This is the hand-held frame of a paint spray gun, 20,000 a year; it links its fittings for paint and 3.5 bar air, hangs from a 6 mm peg, is flushed with thinners, and takes 260 N rearward at the rear housing and 160 N forward at the trigger pin. From the nozzle's tip (x back along the needle, z up, y sideways), the needle's axis carries an M17 x 1 air cap with a 5 mm long lock ring behind it on the same thread, and a 60° coned M6 x 0.75 nozzle at x 16.5, a 5.3 mm packing at 43.5 to 46 with an M6 x 0.75 nut behind, a 7.2 mm guide at 75, an 8.1 mm pressed valve seat shouldered at 88.2 and a 60° coned M10 x 1 housing at 116.3. Elsewhere sit a 4 mm pin (x 66.5, z 19.3) for trigger cheeks 11.4 apart, an M8 x 0.75 paint union (x 36.5, y 15, z 4), an M7 x 0.5 air-screw gland (x 97.8, z 17.4, rising 10° rearward) and an M10 x 1 air nipple (x 120.4, z -88.7, downward, 13° rearward).

So many ports and a shaped grip in one piece suit a die casting in A380 aluminium. It parts in the middle plane, with 1.5° draft and 1° on the grip's long core; then it is machined, polished and satin chromed.

Every air passage is a straight drilling: 4.5 mm up the grip, a 4 mm riser from the valve, 3.5 mm down the bridge and 2.5 mm out of the front face. The riser's outer end is left for a plug.

The 2.5 mm paint feed lies 2.2 mm below the union's centre. On centre it would miss the paint chamber and cut into the air drilling.

The bridge plate is a wedge, 9 mm thick at the gland, which leaves about 1 mm beside the M7 thread, and it thins toward the hook. A pocket cored from the foot lightens the lower grip. The metal above it is solid and may be porous where the air drilling passes, so each body needs a leak test.

The model, in CadQuery:

```python
"""Body."""

from math import cos, radians, sin, tan
import cadquery as cq

DRAFT, CORE_DRAFT = 1.5, 1
REAM_STOCK, REAM_SHORT = 0.2, 0.5
RELIEF = 2  # pitches between a thread and its shoulder
CAP_THREAD = (17, 1)
HEAD_THREAD = (6, 0.75)  # nozzle and packing nut
PORT_THREAD = (8, 0.75)  # union
FOOT_THREAD = (10, 1)  # nipple
GLAND_THREAD = (7, 0.5)
BARREL_THREAD = (10, 1)  # rear housing
NOSE_X, COLLAR_X, CONE_X = 16.5, 27.5, 30
COLLAR_D, CONE_D, CONE_END_D = 19.6, 19, 11.2
WINDOW_FRONT, WINDOW_REAR, WINDOW_TOP = 53.5, 73.5, 6.8
BARREL_D, BARREL_FRONT_D, BARREL_TAPER_X, BARREL_END = 15.5, 12.2, 82, 116.3
PLATE_T, PLATE_AT, PLATE_EDGE_R = 9, (92, 16.5), 1.5  # its thickness at the air gland's thread
PLATE_TAPER, PLATE_LEAN = 2.5, 50  # each flank leans in toward the hook, which lies so far forward of upright
HOOK_TOP, TOP_SLOPE = (60.2, 36.7), 20
BRIDGE = [(29, 0), (29, 9.9, 4)]  # corners of the plate: x, z, radius
HOOK = [(67, 23.2, 5.2), (67, 37.6, 5.2), (52.2, 26.5, 1.7), (50.1, 29.4, 1.7), (*HOOK_TOP, 5)]
PIVOT_X, PIVOT_Z, PIN_D = 66.5, 19.3, 4
PIVOT_BOSS_D, PIVOT_BOSS_W = 6, 11  # between the trigger's cheeks
AIR_SEAT, AIR_ANGLE = (97.8, 17.4), 10
FOOT_SEAT, GRIP_ANGLE, FOOT_Z = (120.4, -88.7), 13, -87
GRIP_T, GRIP_FLARE = 8, 1.7  # at the barrel, and of each flank toward the foot; no core reaches its root, so it is slim
BACK_R, FRONT_CROWN, LOWER_FRONT_CROWN, FOOT_BOSS_D = 3.7, 4.8, 6.5, 13
GRIP_BACK, GRIP_FRONT, GRIP_LOWER_FRONT, REST_TIP = 7.1, -15.2, -22.3, -38  # from the nipple's axis; the air drilling lies GRIP_BORE_U behind it
REST_UNDER, REST_TOP, GRIP_TOP = 45, 47.3, 84.5  # up the air drilling
REST_CROWN, REST_TAPER, REST_BLEND = 0.4, 15, 5  # of its top, of its plan, and its radius into the grip
RIBS, RIB_PITCH, RIB_FIRST, RIB_DEPTH, RIB_R = 11, 5.4, 7.2, 0.5, 2.2
BARS = [(-6.6, 62.2, 2.9, 31.5), (-13, 31.4, 2.2, 25), (-6.6, 10.4, 3, 7.7)]  # place, width, length
BAR_DEPTH = 0.7
POCKET_X, POCKET_T, POCKET_TOP, POCKET_BACK = (98.1, 111.8), 8, -31, -2.4  # cored straight up into the foot; its back follows the air drilling
PORT_X, PORT_Z, PORT_FACE, PORT_BOSS_D = 36.5, 4, 15, 13
SPOT_DEPTH, SPOT_D = 1, 14
PAINT_D, PAINT_END = 4, 41
NEEDLE_WAY = 3
PACKING_D = 5.3
PACKING_X = 43.5
MOUTH_D = 6.3
GUIDE_BORE, GUIDE_X = 7.3, 75
CHAMBER_D, CHAMBER_X = 9, 88.5
SEAT_FIT, SEAT_FIT_X = 8, 79.5  # reamed for the valve seat
NOSE_CONE_D, TAIL_CONE_D = 7.6, 11.6  # mouths of the seats for nozzle and rear housing
GRIP_BORE, GRIP_BORE_U, GRIP_BORE_L = 4.5, 1.3, 88.5
RISER_D = 4
RISER_X = 89.5
RISER_L = 24
AIR_CHAMBER_D, AIR_CHAMBER_L = 6.5, 17
BRIDGE_BORE, BRIDGE_BORE_L = 3.5, 58.5
NOSE_BORE, NOSE_BORE_Z, NOSE_BORE_L = 2.5, 5.7, 26
PORT_DRILL, PORT_DEPTH, FEED_D, FEED_DROP = 7.3, 12, 2.5, 2.2
FOOT_DRILL, FOOT_DEPTH, FOOT_TAP_L = 9, 14, 12
NOZZLE_DRILL_L = 12.5
NOZZLE_TAP_L, BARREL_TAP_L, PORT_TAP_L, PACKING_TAP_X = 11.2, 13, 10.7, 46.5

# places of mouths and flanks, each but GRIP with z pointing out of the metal
AIR = cq.Location((AIR_SEAT[0], 0, AIR_SEAT[1]), (0, 1, 0), 90 - AIR_ANGLE)
GRIP = cq.Location((FOOT_SEAT[0], 0, FOOT_SEAT[1]), (0, 1, 0), -GRIP_ANGLE)  # z up the nipple's axis
FLANK = (cq.Location((PLATE_AT[0], -PLATE_T / 2, PLATE_AT[1]), (0, 1, 0), -PLATE_LEAN)
         * cq.Location((0, 0, 0), (1, 0, 0), 90 - PLATE_TAPER))
FOOT = GRIP * cq.Location((0, 0, 0), (1, 0, 0), 180)
FOOT_AIR = FOOT * cq.Location((GRIP_BORE_U, 0, 0))
RISER = cq.Location((RISER_X, 0, HOOK_TOP[1] - (RISER_X - HOOK_TOP[0]) * tan(radians(TOP_SLOPE))), (0, 1, 0), TOP_SLOPE)
NOSE = cq.Location((NOSE_X, 0, 0), (0, 1, 0), -90)
NOSE_AIR = cq.Location((NOSE_X, 0, NOSE_BORE_Z), (0, 1, 0), -90)
TAIL = cq.Location((BARREL_END, 0, 0), (0, 1, 0), 90)
PORT = cq.Location((PORT_X, PORT_FACE, PORT_Z), (1, 0, 0), -90)
PORT_FEED = cq.Location((PORT_X, PORT_FACE, PORT_Z - FEED_DROP), (1, 0, 0), -90)
PIVOT = cq.Location((PIVOT_X, 0, PIVOT_Z), (1, 0, 0), -90)


def outside(mouth, distance):
    """The place that far out of a mouth."""
    return mouth * cq.Location((0, 0, distance))


def rounded(before, corner, after, radius):
    """Start, middle and end of the arc that rounds a corner."""
    corner = cq.Vector(*corner)
    back = (cq.Vector(*before) - corner).normalized()
    onward = (cq.Vector(*after) - corner).normalized()
    half, inward = back.getAngle(onward) / 2, (back + onward).normalized()
    reach = radius / tan(half)
    points = (corner + back * reach, corner + inward * (radius / sin(half) - radius), corner + onward * reach)
    return [(p.x, p.y) for p in points]


def outline(*corners, plane="XZ"):
    """A closed wire through corners (u, v) or (u, v, radius), the first of them sharp."""
    path = cq.Workplane(plane).moveTo(*corners[0])
    for before, corner, after in zip(corners, corners[1:], corners[2:] + corners[:1]):
        if len(corner) == 3:
            start, middle, end = rounded(before[:2], corner[:2], after[:2], corner[2])
            path = path.lineTo(*start).threePointArc(middle, end)
        else:
            path = path.lineTo(*corner)
    return path.close()


def inset(corners, by):
    """Clockwise corners, with every side moved in by that much."""
    moved = []
    for before, (u, v, *radius), after in zip(corners[-1:] + corners[:-1], corners, corners[1:] + corners[:1]):
        a = cq.Vector(u - before[0], v - before[1]).normalized()
        b = cq.Vector(after[0] - u, after[1] - v).normalized()
        shift = by / (1 + a.dot(b))
        growth = by if a.cross(b).z > 0 else -by  # hollow corners widen
        moved.append((u + shift * (a.y + b.y), v - shift * (a.x + b.x), *[r + growth for r in radius]))
    return moved


def drafted(corners, depth, draft=DRAFT):
    """A plate from the parting line toward -y, through clockwise corners and drafted all round."""
    root = outline(*corners).val()
    end = outline(*inset(corners, depth * tan(radians(draft)))).val().translate(cq.Vector(0, -depth, 0))
    return cq.Workplane(obj=cq.Solid.makeLoft([root, end], True))


def turned(*corners):
    """A solid of revolution about x, through corners (diameter, x) or (diameter, x, radius)."""
    section = outline((corners[0][1], 0), *[(x, d / 2, *radius) for d, x, *radius in corners], (corners[-1][1], 0))
    return section.revolve(360, (0, 0), (1, 0))


def drilled(d, depth, mouth, point=118):
    """What a drill takes out below the plane of its mouth; depth is that of the full diameter."""
    tip = depth + d / 2 / tan(radians(point / 2))
    hole = (
        cq.Workplane("XZ")
        .polyline([(0, 0), (d / 2, 0), (d / 2, -depth), (0, -tip)])
        .close()
        .revolve(360, (0, 0), (0, 1))
    )
    return hole.val().moved(mouth)


def screw_end(thread, tip, shoulder):
    """Corners of a male thread from its chamfered tip to the relief at its shoulder."""
    d, pitch = thread
    root = round(d - 1.4 * pitch, 1)
    relief = shoulder - RELIEF * pitch
    return [(root, tip), (d, tip + (d - root) / 2), (d, relief), (root, relief), (root, shoulder)]


def on_grip(u, w):
    """x and z of the point u behind the nipple's axis and w up it."""
    x, _, z = (GRIP * cq.Location((u, 0, w))).toTuple()[0]
    return x, z


def slab(flank, corners, radius, rounded_edges=None):
    """The near half of a drafted plate out to the plane of its flank, its edge rounded all round, or where selected."""
    beyond = cq.Workplane().box(400, 400, 20, centered=(True, True, False)).val().moved(flank)
    half = drafted(corners, BARREL_D / 2).cut(beyond)
    return half.faces("<Y").edges(rounded_edges).fillet(radius)


def grip_layer(share):
    """The plane that lies that share of the way from the parting to the grip's near flank."""
    return cq.Location((0, -share * GRIP_T / 2, 0), (1, 0, 0), 90 - share * GRIP_FLARE)


def grip_contour(angle):
    """The outline of the grip's front and its finger rest, that far round their oval edges from the parting line toward the flank."""
    share, back = sin(radians(angle)) / sin(radians(85)), 1 - cos(radians(angle))
    draft = share * FOOT_BOSS_D / 2 * tan(radians(DRAFT))
    front, lower, tip = (u + crown * back + draft for u, crown in ((GRIP_FRONT, FRONT_CROWN), (GRIP_LOWER_FRONT, LOWER_FRONT_CROWN), (REST_TIP, REST_TAPER)))
    top, under, foot = REST_TOP - REST_CROWN * back - draft, REST_UNDER + draft, FOOT_Z + draft
    toe, nose = (foot - on_grip(lower, 0)[1]) / cos(radians(GRIP_ANGLE)), 0.45 * (top - under)
    contour = outline((72 + 9 * back, 2 * back - 4.8), (*on_grip(front, GRIP_TOP + 2 * back), 17 - 3 * back), (*on_grip(front, top), REST_BLEND + 2 * back),
                      (*on_grip(tip, top), nose), (*on_grip(tip, under), nose), (*on_grip(lower, under), REST_BLEND), (*on_grip(lower, toe), 1),
                      (135, foot), (135, -25), (115, -11), (115, 0), (84, 0), plane="XY")
    return contour.val().moved(grip_layer(share))


def grip_half():
    """The near half of the grip, with finger rest, ribs and sunk bars."""
    back = [(125, -4.5), (*on_grip(GRIP_BACK, 80.5), 8), on_grip(GRIP_BACK, -10), (60, -100), (60, 5), (125, 5)]
    flank = grip_layer(1) * cq.Location((*FOOT_SEAT, 0)) * cq.Location((0, 0, 0), (0, 0, 1), GRIP_ANGLE)

    behind, above = GRIP_BACK + RIB_R - RIB_DEPTH, RIB_R - RIB_DEPTH
    start, middle, end = rounded((behind, -8), (behind, above), (1.8, above - 0.1), BACK_R + above + 0.5)
    path = (
        cq.Workplane("XZ")
        .moveTo(behind, -8)
        .lineTo(*start)
        .threePointArc(middle, end)
        .lineTo(1.8, above - 0.1)
        .wire()
    )
    rib = cq.Workplane("XY", origin=(behind, 0, -8)).circle(RIB_R).sweep(path)

    grip = cq.Workplane(obj=cq.Solid.makeLoft([grip_contour(85 * k / 7) for k in range(8)]))
    grip = grip.intersect(slab(flank, back, BACK_R, "not %LINE"))  # the rounding runs on along the straight back
    for k in range(RIBS):
        grip = grip.cut(rib.val().moved(flank * cq.Location((0, RIB_FIRST + k * RIB_PITCH, 0))))
    for u, w, width, length in BARS:
        bar = cq.Workplane("XY", origin=(u, w, 0)).rect(width, length).extrude(-BAR_DEPTH, taper=10)
        grip = grip.cut(bar.val().moved(flank))
    return grip


def body_shape():
    """The body's outside, before anything is cut."""
    rear = [(AIR * cq.Location((-v, 0, SPOT_DEPTH))).toTuple()[0] for v in (5.5, -16)]
    plate = [*BRIDGE, *HOOK, (rear[0][0], rear[0][2], 3), (rear[1][0], rear[1][2]), (rear[1][0], 0)]
    window = [(WINDOW_FRONT, -12), (WINDOW_FRONT, WINDOW_TOP, 1), (WINDOW_REAR, WINDOW_TOP, 1), (WINDOW_REAR, -12)]

    # the thread for cap and ring, collar, cone and barrel
    body = turned(*screw_end(CAP_THREAD, NOSE_X, COLLAR_X), (COLLAR_D - 1.2, COLLAR_X), (COLLAR_D, COLLAR_X + 0.6),
                  (COLLAR_D, CONE_X - 0.4, 1), (CONE_D, CONE_X + 0.4), (CONE_END_D, WINDOW_FRONT + 0.5),
                  (BARREL_FRONT_D, WINDOW_REAR - 0.5), (BARREL_D, BARREL_TAPER_X, 10), (BARREL_D, BARREL_END, 1))

    pivot_boss = (
        cq.Workplane("XZ", origin=(PIVOT_X, 0, PIVOT_Z))
        .circle(PIVOT_BOSS_D / 2)
        .extrude(PIVOT_BOSS_W / 2, taper=DRAFT)
    )
    for half in (slab(FLANK, plate, PLATE_EDGE_R), grip_half(), pivot_boss):
        body = body.union(half).union(half.mirror("XZ"))

    opening = drafted(window, 9, -DRAFT)
    body = body.cut(opening).cut(opening.mirror("XZ"))

    port_boss = cq.Solid.makeCone(PORT_BOSS_D / 2 + 0.5, PORT_BOSS_D / 2, PORT_FACE - 1,
                                  cq.Vector(PORT_X, 1, PORT_Z), cq.Vector(0, 1, 0))
    foot_boss = cq.Solid.makeCylinder(FOOT_BOSS_D / 2, 4).moved(GRIP)
    return body.union(port_boss).union(foot_boss)


def grip_pocket():
    behind = (
        cq.Workplane()
        .box(40, 40, 200, centered=(False, True, True))
        .translate((POCKET_BACK, 0, 0))
        .val()
        .moved(GRIP)
    )
    pocket = (
        cq.Workplane("XY", origin=(sum(POCKET_X) / 2, 0, FOOT_Z - 1))
        .slot2D(POCKET_X[1] - POCKET_X[0], POCKET_T)
        .extrude(POCKET_TOP - FOOT_Z + 1, taper=CORE_DRAFT)
        .cut(behind)
    )
    return pocket.edges().filter(lambda e: e.Center().z > FOOT_Z).fillet(1).val()


head = [drilled(NOSE_CONE_D, 1, outside(NOSE, 1), 60), drilled(HEAD_THREAD[0], NOZZLE_TAP_L, NOSE, 180), drilled(PACKING_D, NOZZLE_DRILL_L, NOSE),
        drilled(PAINT_D, PAINT_END - NOSE_X, NOSE), drilled(NEEDLE_WAY, PACKING_X - NOSE_X + 1, NOSE), drilled(NOSE_BORE, NOSE_BORE_L, NOSE_AIR)]
barrel = [drilled(d, BARREL_END - x, TAIL, point) for d, x, point in (
    (PACKING_D, PACKING_X, 180), (HEAD_THREAD[0], PACKING_TAP_X, 180), (MOUTH_D, WINDOW_FRONT, 118), (GUIDE_BORE, GUIDE_X, 180),
    (SEAT_FIT - REAM_STOCK, SEAT_FIT_X - REAM_SHORT, 180), (SEAT_FIT, SEAT_FIT_X, 180), (CHAMBER_D, CHAMBER_X, 118), (BARREL_THREAD[0], BARREL_END - BARREL_TAP_L, 180))] + [drilled(TAIL_CONE_D, 1, outside(TAIL, 1), 60)]
grip = [grip_pocket(), drilled(GRIP_BORE, GRIP_BORE_L, FOOT_AIR), drilled(FOOT_DRILL, FOOT_DEPTH, FOOT, 180), drilled(FOOT_THREAD[0], FOOT_TAP_L, FOOT, 180)]
bridge = [drilled(RISER_D, RISER_L + 1, outside(RISER, 1)), drilled(SPOT_D, 2, outside(AIR, 2), 180), drilled(GLAND_THREAD[0], PORT_TAP_L, AIR, 180),
          drilled(AIR_CHAMBER_D, AIR_CHAMBER_L, AIR, 180), drilled(BRIDGE_BORE, BRIDGE_BORE_L, AIR), drilled(PIN_D, 2 * PLATE_T, outside(PIVOT, PLATE_T))]
port = [drilled(PORT_THREAD[0], PORT_TAP_L, PORT, 180), drilled(PORT_DRILL, PORT_DEPTH, PORT, 180), drilled(FEED_D, PORT_FACE, PORT_FEED)]

body = body_shape()
for hole in head + barrel + grip + bridge + port:
    body = body.cut(hole)

result = body
```
